- Turns on a robot's column (J1) and carries the shoulder axis (J2).
- Datum: J1 axis and the joint face below; x forward, y left, z up, in mm.
- Joint: nine M10 screws and two 8 mm dowels at radius 105.
- Gear wheel Ø168, up to z 21; its motor at (-36, 99), seat z 50.
- J2 axis: x 100, z 212. Reducer on the right at y -15: Ø160 body, 16 M8 on Ø175. Motor on the left at y 22. Both motors: pilot Ø110, four M8 on Ø145.
- Ø46 cable tube rises on J1. Wires leave to the right at (-12, -152, 70), under a plate with four M5 at radius 35.5.
- Both motors' leads leave to the rear by a Ø28 grommet at (-58, -88, 70). Cable anchor beside it at (-58, -42, 70): Ø14 post, two M4 32 apart. Tie bracket on top at (-80, 16, 54): one M5.
- Two Ø50 buffers, M10, at (-3, -100, 92) facing nearly up and (102, -100, 54) facing 44° up and forward; 100 kN each.
- J2 peak 1,960 N m. A lifting eye above J2 holds 150 kg.
- Dusty; 400 a year.

One piece has to hold two axes square to each other and enclose gears, grease and wires. A weldment would need many closed boxes and would distort. I cast it in ductile iron, which takes the buffers' blows. Its weight lies close to J1, so it costs little torque.

One sand core forms the gear room, 4 mm clear of the wheel all round and above, and the 56 mm cable tunnel. The tunnel's roof is flat, to leave iron under the rear buffer.

The J2 reducer and motor bolt to opposite faces of one wall, 37 mm apart, inside a ring that shrouds the motor toward the front. A prop under the forward buffer leads its blow down into the disc.

Machined faces carry a nominal 3 mm of stock; with the draft it runs from 1.3 mm at the edge of the tie bracket's seat to 5.3 mm at the edge of the J1 motor's. Milling from five sides, and twice on an angle plate for the slanted buffer seats, finishes every register. Tapped plugs serve both grease rooms, and a boss on the ring takes the M12 eye.

CAD program (build123d, mm):

```python
"""Turret. The origin lies on the J1 axis, 218 mm below the joint face: take 218 off a z here to get the brief's."""

import functools
import math
from collections import namedtuple
from build123d import *

Bolts = namedtuple("Bolts", "points m length grip")  # places on the joint face, thread, screw length, thickness under the head
Gear = namedtuple("Gear", "module teeth width case", defaults=[0])  # case: depth of the hardened skin
Servo = namedtuple("Servo", "frame corner pilot spigot flange stator brake encoder shaft reach key")
Cycloid = namedtuple("Cycloid", "flange thick body below top carrier face bore sleeve")
Mark = namedtuple("Mark", "plane angle radius depth")  # a slot that runs outward from the radius


def polar(radius, angle, about=(0, 0)):
    return about[0] + radius * math.cos(math.radians(angle)), about[1] + radius * math.sin(math.radians(angle))


def circle_of(pcd, count, start=0):
    return [polar(pcd / 2, start + 360 * k / count) for k in range(count)]


def facing(way, x=0, y=0, z=0):
    """A plane through x, y, z that looks along a named axis."""
    normal = Vector(*(float(way[1] == axis) for axis in "XYZ")) * (1 if way[0] == "+" else -1)
    return Plane((x, y, z), (0, 1, 0) if way[1] == "X" else (1, 0, 0), normal)


J2_X, J2_Z = 100, 430
J2_RANGE = (-105, 145)
OVERRUN = 1.5  # from the end of a range to its buffer
J2_STOPS = (J2_RANGE[0] - OVERRUN, J2_RANGE[1] + OVERRUN)
PITCH = {3: 0.5, 4: 0.7, 5: 0.8, 6: 1, 8: 1.25, 10: 1.5, 12: 1.75, 16: 2}
TAP_DRILL = {3: 2.5, 4: 3.3, 5: 4.2, 6: 5, 8: 6.8, 10: 8.5, 12: 10.2, 16: 14}
CLEARANCE = {3: 3.4, 4: 4.5, 5: 5.5, 6: 6.6, 8: 9, 10: 11, 12: 13.5, 16: 18}
COUNTERBORE = {3: 6.5, 4: 8, 5: 10, 6: 11, 8: 15, 10: 18, 12: 20, 16: 34}
FIT = 0.04  # play of a pilot in its register
LEAD = 0.5  # lead-in chamfer
STOCK, DRAFT = 3, 1.2  # nominal machining stock in mm, draft in degrees
DOWEL = 8
DOWEL_LENGTH = 20
MARK_WIDTH = 25.4 * 3 / 16
MARK_LENGTH = 20
MAIN_MOTOR = Servo(130, 18, 110, 5, 12, 120, 45, 30, 22, 45, 6)
MAIN_MOTOR_BOLTS = Bolts(circle_of(145, 4, 45), 8, 25, MAIN_MOTOR.flange)
PINION_PROUD = 0.5
J2_REDUCER = Cycloid(189, 22, 160, 12, 56, 140, 62, 38, 0)
J2_CASE_BOLTS = Bolts(circle_of(175, 16, 11.25), 8, 35, J2_REDUCER.thick)
J1_WHEEL, J1_PINION = Gear(2, 82, 18), Gear(2, 23, 20)
GEAR_CASE = 0.3
J3_WHEEL, J3_PINION = Gear(1, 84, 10, GEAR_CASE), Gear(1, 24, 20 + PINION_PROUD, GEAR_CASE)
J1_CENTRES, J3_CENTRES = (a.module * (a.teeth + b.teeth) / 2 for a, b in ((J1_WHEEL, J1_PINION), (J3_WHEEL, J3_PINION)))
J1_TUBE = (46, 40, 157)
TUBE_PLAY = 0.2
J1_PLUGS, J2_PLUGS, J3_PLUGS = (Bolts(points, 6, 8, 0) for points in ([(-76, -22), (46, 70)], [(0, -74), (0, 74)], [(10, -38), (10, 38)]))  # on the motor's side: grease in, and air out at the first filling
TURRET_TIE = facing("+Z", -80, 16, 272)
TIE_SEAT = 32
J1_BUFFER, J2_BUFFER = (50, 40, 10), (50, 15, 10)  # diameter, height, stud
BUFFER_STUD = Bolts([(0, 0)], J1_BUFFER[2], J1_BUFFER[2], 0)
DISC = 238
LOBE = 72
DISC_UNDER, DISC_JOINT, DISC_TOP, GEAR_ROOM, GEAR_ROOF = 200, 218, 256, 176, 243
J1_PLUG_SEAT = facing("+Z", z=DISC_TOP - STOCK)
J1_MOTOR_ANGLE = 110
J1_MOTOR_AT = polar(J1_CENTRES, J1_MOTOR_ANGLE)
J1_MOTOR_SEAT = facing("+Z", *J1_MOTOR_AT, 268)
J1_PAD, J1_PAD_EDGE = MAIN_MOTOR.frame + 10, MAIN_MOTOR.frame / 2 + 0.5
PINION_HOLE, TUBE_SOCKET, J2_MOTOR_BOSS = 58, 23, 172  # the socket takes the J1 cable tube and the end of its liner
TURRET_BOLTS = Bolts([polar(105, a) for a in (-27, -50, -70, -135, -158, 178, 136, 84, 58)], 10, 50, 34)
TURRET_DOWELS = [polar(105, a) for a in (15, -105)]
RING, RING_FOOT, RING_WALL, RING_DEEP, RING_SHALLOW = 216, ((83, 270), 52), 11, 72, 20
J2_SEAT, J2_MOTOR_SEAT = facing("-Y", J2_X, -15, J2_Z), facing("+Y", J2_X, 22, J2_Z)
TUNNEL_AT, TUNNEL, TUNNEL_BORE, TUNNEL_ROOF = (-12, 288), 92, 56, 299
TUNNEL_END = facing("-Y", TUNNEL_AT[0], -152, TUNNEL_AT[1])
TUNNEL_ANCHOR, TUNNEL_OUTLET, OUTLET = facing("-X", -58, -42, 288), facing("-X", -58, -88, 288), 28
STRIKE, STRIKE_SLOPE = (70.6, -100, 130), 10.5  # where the lower arm's flanks meet the J2 buffers, whose seats are square to them
ARM_FLANKS = [facing(way, side * STRIKE[0], *STRIKE[1:]).rotated((0, -side * STRIKE_SLOPE, 0)) for way, side in (("-X", -1), ("+X", 1))]
BUFFER_SEATS = [-Plane(Pos(J2_X, 0, J2_Z) * Rot(0, stop, 0) * flank.offset(J2_BUFFER[1]).location) for flank, stop in zip(ARM_FLANKS, J2_STOPS)]
EYE_SEAT, EYE_BOSS, EYE_BOLT = facing("+Z", J2_X, 2, J2_Z + RING / 2 + 7), 38, Bolts([(0, 0)], 12, 21, 0)  # DIN 580 eye bolt: the robot, off its pedestal and without wire feeder and torch, hangs level with the shoulder (J2) at 27 and the elbow (J3) at 160 degrees
SHOULDER_PLATE = 6.35
SHOULDER_PLATE_BOLTS = Bolts([polar(35.5, a) for a in (-90, -20, 22, 165)], 5, 16, SHOULDER_PLATE)
HUB = 216
ANCHOR_PLATE = (48, 20, 3.42)
ANCHOR_SEAT = (62, 30, 10)
ANCHOR_POST = 14
ANCHOR_BOLTS = Bolts([(-16, 0), (16, 0)], 4, 10, ANCHOR_PLATE[2])
TIE_THICK = 1.52
TIE_BOLT = Bolts([(0, 0)], 5, 8, TIE_THICK)
RING_MARK = Mark(J2_SEAT, 0, RING / 2 - 2, 10)
UP = (Align.CENTER, Align.CENTER, Align.MIN)
CUT, KEEP = Mode.SUBTRACT, Mode.INTERSECT
CENTRE = [(0, 0)]


def block(xs, ys, zs, mode=Mode.ADD):
    with Locations((min(xs), min(ys), min(zs))):
        Box(*(abs(b - a) for a, b in (xs, ys, zs)), align=Align.MIN, mode=mode)


def stub(plane, d, height, points=CENTRE, taper=0, mode=Mode.ADD):
    """Round bosses that stand on the plane."""
    with Locations(*(plane.location * Pos(*p) for p in points)):
        if taper:
            Cone(d / 2, d / 2 - height * math.tan(math.radians(taper)), height, align=UP, mode=mode)
        else:
            Cylinder(d / 2, height, align=UP, mode=mode)


def bore(plane, d, depth, points=CENTRE, lead=0):
    """Holes that go down from the plane, with a lead-in if one is given."""
    stub(plane.offset(-depth), d, depth, points, mode=CUT)
    if lead:
        stub(plane.offset(-lead), d, lead, points, -45, CUT)


def mark_line(mark):
    return [polar(mark.radius + MARK_WIDTH / 2 + run, mark.angle) for run in (MARK_LENGTH, 0)]


def slotted(plane, line, width, depth):
    raised(plane, pod([(at, width / 2) for at in line]), -depth, mode=CUT)


def marked(mark):
    slotted(mark.plane, mark_line(mark), MARK_WIDTH, mark.depth)


def thread_depth(bolts):
    return math.ceil(bolts.length - bolts.grip + 1.6 * PITCH[bolts.m])


def tapped(plane, bolts, through=0):
    """The threads under a joint face."""
    bore(plane, bolts.m, through or thread_depth(bolts), bolts.points)
    if not through:
        bore(plane, TAP_DRILL[bolts.m], thread_depth(bolts) + 2 * PITCH[bolts.m], bolts.points)


def cleared(plane, bolts, sink=0, d=0):
    """The clearance holes above a joint face, counterbored by sink."""
    stub(plane, CLEARANCE[bolts.m], bolts.grip, bolts.points, mode=CUT)
    if sink:
        stub(plane.offset(bolts.grip), d or COUNTERBORE[bolts.m], sink, bolts.points, mode=CUT)


def raised(plane, outline, height, taper=0, mode=Mode.ADD):
    """An outline laid on the plane and drawn up along it, or down if the height is negative."""
    face = plane * outline
    face = face if face.normal_at().dot(plane.z_dir) * height > 0 else -face
    extrude(face, abs(height), taper=taper, mode=mode)


def faced(plane):
    """Takes off all that stands above the plane."""
    split(bisect_by=plane, keep=Keep.BOTTOM)


def drafted(pull, across, low, high, mode=KEEP):
    """Two faces along the pull, at low and high on the parting plane, that lean by the draft."""
    u, v = facing("+" + across).z_dir, facing("+" + pull).z_dir
    far, reach = 200, u.cross(v) * 1000
    lean = far * math.tan(math.radians(DRAFT)) * (1 if mode == KEEP else -1)
    corners = [(low, 0), (low + lean, far), (high - lean, far), (high, 0), (high - lean, -far), (low + lean, -far)]
    add(Solid.extrude(Face(Wire.make_polygon([u * a + v * b - reach for a, b in corners])), reach * 2), mode=mode)


def blend(builder, radius, among=Select.ALL):
    """Fillets the inside corners: all, or those that the last feature has made."""
    part, corners = builder.part, []
    for edge in builder.edges(among):
        normals = [face.normal_at(edge @ 0.47) for face in part.faces() if edge in face.edges()]
        if len(normals) == 2 and normals[0].dot(normals[1]) < 0.97 and part.is_inside(edge @ 0.47 + (normals[0] - normals[1]).normalized() * 0.3):
            corners.append(edge)
    fillet(corners, radius)


def oblong(width, height, radius, at=(0, 0)):
    with BuildSketch() as outline:
        with Locations(at):
            RectangleRounded(width, height, radius)
    return outline.face()


def pod(ends, inset=0, bow=None):
    """Two circles (centre, radius) joined by tangents, or by a full and a hollow arc of the radii bow."""
    (a, ra), (b, rb) = ((Vector(*centre), radius - inset) for centre, radius in ends)
    span, along = (b - a).length, (b - a).normalized()
    sides = []
    for hand, radius in zip((-1, 1), (bow[0] - inset, -bow[1] - inset) if bow else (0, 0)):
        if radius:
            opening = math.acos((span**2 + (radius - ra) ** 2 - (radius - rb) ** 2) / (2 * span * abs(radius - ra)))
            centre = a + along.rotate(Axis.Z, math.degrees(opening)) * abs(radius - ra)
            sides.append([centre + (p - centre).normalized() * abs(radius) for p in (a, (a + b) / 2, b)])
        else:
            out = along.rotate(Axis.Z, hand * math.degrees(math.acos((ra - rb) / span)))
            sides.append([a + out * ra, b + out * rb])
    with BuildSketch() as outline:
        with BuildLine():
            for points in (sides[0], (sides[0][-1], b + along * rb, sides[1][-1]), sides[1][::-1], (sides[1][0], a - along * ra, sides[0][0])):
                (ThreePointArc if len(points) == 3 else Line)(*points)
        make_face()
    return outline.face()


def anchor_seat(plane, wall):
    bore(plane, ANCHOR_POST + 0.5, wall)
    tapped(plane, ANCHOR_BOLTS)


def disc_outline(inset=0):
    return pod((((0, 0), DISC / 2), (J1_MOTOR_AT, LOBE / 2)), inset)


def ring_outline(inset=0):
    return pod((RING_FOOT, ((J2_X, J2_Z), RING / 2)), inset)


@functools.cache
def turret_casting():
    parting = facing("-Y")
    slant = math.degrees(math.atan2(RING_DEEP - RING_SHALLOW, RING))
    with BuildPart() as ring:  # carries J2, and shrouds its motor toward the front
        raised(parting, ring_outline(), STOCK - J2_SEAT.origin.Y, DRAFT)
        raised(parting, ring_outline(), -RING_DEEP - 1, 4)
        faced(facing("+Y", J2_X - RING / 2, RING_SHALLOW).rotated((0, 0, slant)))
        fillet(ring.faces().sort_by(SortBy.AREA)[-2:].edges(), 6)
    with BuildPart() as casting:
        raised(Plane.XY.offset(DISC_UNDER), disc_outline(), 60)
        drafted("Y", "Z", DISC_JOINT - 5, DISC_TOP)
        add(ring.part)
        blend(casting, 10, Select.NEW)
        with BuildPart(mode=CUT) as recess:
            outline = pod((((RING_FOOT[0][0] + 4, RING_FOOT[0][1] + 32), 34), ((J2_X, J2_Z), RING / 2 - RING_WALL - 3)))
            raised(parting.offset(4 - J2_MOTOR_SEAT.origin.Y), outline, -RING_DEEP, -2)
            fillet(recess.faces().sort_by(Axis.Y)[0].edges(), 6)
        stub(J2_MOTOR_SEAT.offset(-4), J2_MOTOR_BOSS, 4 + STOCK, taper=10)
        raised(parting, oblong(J1_PAD, 32, 6, (J1_MOTOR_AT[0], J1_MOTOR_SEAT.origin.Z - 10)), -J1_MOTOR_AT[1] - J1_PAD / 2 + 3, DRAFT)  # seat of the J1 motor
        with BuildPart():  # cable tunnel, flat on top where the arm swings back
            stub(parting, TUNNEL, STOCK - TUNNEL_END.origin.Y, [TUNNEL_AT], DRAFT)
            with Locations(Pos(0, -STRIKE[1]) * BUFFER_SEATS[0].location):
                drafted("X", "Z", -TUNNEL, STOCK + 1)
        stub(facing("+Y", TUNNEL_AT[0], 0, TUNNEL_AT[1]), TUNNEL, 28, taper=3)
        raised(parting, oblong(40, 73, 3, (TUNNEL_ANCHOR.origin.X + 16, TUNNEL_AT[1] - 15.5)), 112, DRAFT)  # pad for anchor and outlet
        with BuildSketch(mode=Mode.PRIVATE) as prop:  # carries the forward buffer
            high, low = sorted((p.X, p.Z) for p in (BUFFER_SEATS[1].from_local_coords((0, across, STOCK + 1)) for across in (-32, 32)))
            Polygon((13, high[1]), (13, 236), (low[0] - 16, 236), low, high, align=None)
            fillet(prop.vertices(), 5)
        raised(parting, prop.face(), J2_BUFFER[0] / 2 + 4 - STRIKE[1], DRAFT)
        for length in (STOCK - J2_SEAT.origin.Y - 1, -EYE_SEAT.origin.Y - EYE_BOSS / 2):
            raised(parting, oblong(EYE_BOSS, 20, 3, (J2_X, EYE_SEAT.origin.Z - 8)), length, DRAFT)
    return casting.part


@functools.cache
def turret_core():
    with BuildPart() as core:
        stub(Plane.XY.offset(DISC_JOINT - 5), GEAR_ROOM, GEAR_ROOF - DISC_JOINT + 5)
        stub(Plane.XY.offset(DISC_JOINT - 5), PINION_HOLE - 2 * STOCK, GEAR_ROOF - DISC_JOINT + 5, [J1_MOTOR_AT])
        stub(Plane.XY.offset(GEAR_ROOF), J1_TUBE[1], TUNNEL_AT[1] - GEAR_ROOF)
        stub(facing("-Y", y=21), TUNNEL_BORE, 50 - TUNNEL_END.origin.Y, [TUNNEL_AT])
        block((-TUNNEL, TUNNEL), (2 * TUNNEL_END.origin.Y, TUNNEL), (TUNNEL_ROOF, J2_Z), CUT)  # under the backward buffer
    return core.part


J2_WALL = J2_MOTOR_SEAT.origin.Y - J2_SEAT.origin.Y - J2_REDUCER.below - 2

under, roof = facing("-Z", z=DISC_JOINT), facing("-Z", z=GEAR_ROOF)
with BuildPart() as turret:
    add(turret_casting())
    add(turret_core(), mode=CUT)
    faced(under)
    faced(TUNNEL_END)
    bore(roof, J1_TUBE[0] + TUBE_PLAY, TUBE_SOCKET, lead=1.5)
    stub(J1_PLUG_SEAT, COUNTERBORE[TURRET_BOLTS.m], 10, J1_PLUGS.points, mode=CUT)
    tapped(J1_PLUG_SEAT, J1_PLUGS, J1_PLUG_SEAT.origin.Z - GEAR_ROOF)
    cleared(Plane.XY.offset(DISC_JOINT), TURRET_BOLTS, 70)
    stub(Plane.XY.offset(DISC_JOINT), DOWEL + 0.02, DOWEL_LENGTH / 2 + 1, TURRET_DOWELS, mode=CUT)
    stub(Plane.XY.offset(DISC_JOINT), DOWEL - 0.2, DOWEL_LENGTH / 2 + 3, TURRET_DOWELS, mode=CUT)
    with Locations(J1_MOTOR_SEAT):
        block((-J1_PAD / 2 - 1, J1_PAD / 2 + 1), (-J1_PAD_EDGE, J1_PAD / 2), (0, 10), CUT)
    bore(J1_MOTOR_SEAT, MAIN_MOTOR.pilot + FIT, MAIN_MOTOR.spigot + 0.5, lead=LEAD)
    bore(J1_MOTOR_SEAT, PINION_HOLE, J1_MOTOR_SEAT.origin.Z - DISC_JOINT)
    tapped(J1_MOTOR_SEAT, MAIN_MOTOR_BOLTS)
    stub(J2_SEAT, HUB + 10, 2 * STOCK, mode=CUT)
    bore(J2_SEAT, J2_REDUCER.body + FIT, J2_REDUCER.below + 2, lead=1)
    tapped(J2_SEAT, J2_CASE_BOLTS)
    stub(J2_MOTOR_SEAT, J2_MOTOR_BOSS + 4, 2 * STOCK, mode=CUT)
    bore(J2_MOTOR_SEAT, MAIN_MOTOR.pilot + FIT, MAIN_MOTOR.spigot + 0.5, lead=LEAD)
    bore(J2_MOTOR_SEAT, J2_REDUCER.bore + 6, 30)
    tapped(J2_MOTOR_SEAT, MAIN_MOTOR_BOLTS)
    tapped(J2_MOTOR_SEAT, J2_PLUGS, J2_WALL)
    tapped(TUNNEL_END, SHOULDER_PLATE_BOLTS)
    stub(TURRET_TIE, TIE_SEAT, STOCK, mode=CUT)
    tapped(TURRET_TIE, TIE_BOLT)
    raised(TUNNEL_ANCHOR, oblong(*ANCHOR_SEAT), 10, mode=CUT)
    anchor_seat(TUNNEL_ANCHOR, 22)
    bore(TUNNEL_OUTLET.offset(5), OUTLET, 32)
    for seat in BUFFER_SEATS:
        stub(seat, J2_BUFFER[0] + 2, STOCK + 1, mode=CUT)
        tapped(seat, BUFFER_STUD)
    stub(EYE_SEAT, TIE_SEAT, STOCK, mode=CUT)
    tapped(EYE_SEAT, EYE_BOLT)
    marked(RING_MARK)

result = turret.part
```
